- Four per vehicle: a sloping link between an upright corner post and the horizontal header above it.
- Post and header are 50 mm square tubes. Their outer faces, extended, would meet at a right angle; take that corner as datum.
- The body's outline cuts the corner off at 45°, from 150 mm below the datum to 150 mm inward of it.
- The sloping outer face carries on flush from both neighbours.
- Load: wind on a raised mast pushes the header sideways with 400 N, 850 mm above the frame's lower cross rail. Two such corners share it.
- Welded in place, under a roof but exposed to damp.
- 80 needed a year.

Two 45° turns share the right angle, so each joint is mitred at 22.5°. The outer face is 150 × √2 = 212 mm long and the inner one 171 mm.

The end frame resists the wind by the stiffness of its corners. Each takes about 400 N × 0.85 m / 4 = 85 N m, which is 11 MPa in a 50 × 50 × 3 tube. The section follows the neighbours: equal tubes give equal mitre faces, and the weld runs round the whole joint.

It is S355 hollow section with two saw cuts and no holes. The two cuts are mirror images, so the piece fits either way up and on either side of the body.

The part in CadQuery (millimetres):

```python
"""Shoulder.

z runs down the tube's centreline from the middle of the header's mitre, and x points out of the body. The datum corner lies at x = 131, z = 96.
"""

from math import radians, sqrt, tan
import cadquery as cq

SHOULDER = 150
TUBE, TUBE_WALL, TUBE_R = 50, 3, 5
MID = TUBE / 2
MITRE = 22.5
MITRE_BACK = MID * tan(radians(MITRE))


def hollow_section(length, width=TUBE, height=TUBE, wall=TUBE_WALL, radius=TUBE_R, start=0, end=0):
    """Box section along z, its ends mitred toward x by so many degrees."""
    spare = width
    base = cq.Workplane("XY", origin=(0, 0, -spare))
    outer = base.rect(width, height).extrude(length + 2 * spare).edges("|Z").fillet(radius)
    inner = (
        base.rect(width - 2 * wall, height - 2 * wall)
        .extrude(length + 2 * spare)
        .edges("|Z")
        .fillet(radius - wall)
    )
    start_rise = width * tan(radians(start))
    end_rise = width * tan(radians(end))
    mitred = (
        cq.Workplane("XZ")
        .polyline([
            (-width, -start_rise),
            (width, start_rise),
            (width, length + end_rise),
            (-width, length - end_rise),
        ])
        .close()
        .extrude(height, both=True)
    )
    return outer.cut(inner).intersect(mitred)


result = hollow_section(SHOULDER * sqrt(2) - 2 * MITRE_BACK, start=-MITRE, end=MITRE)
```
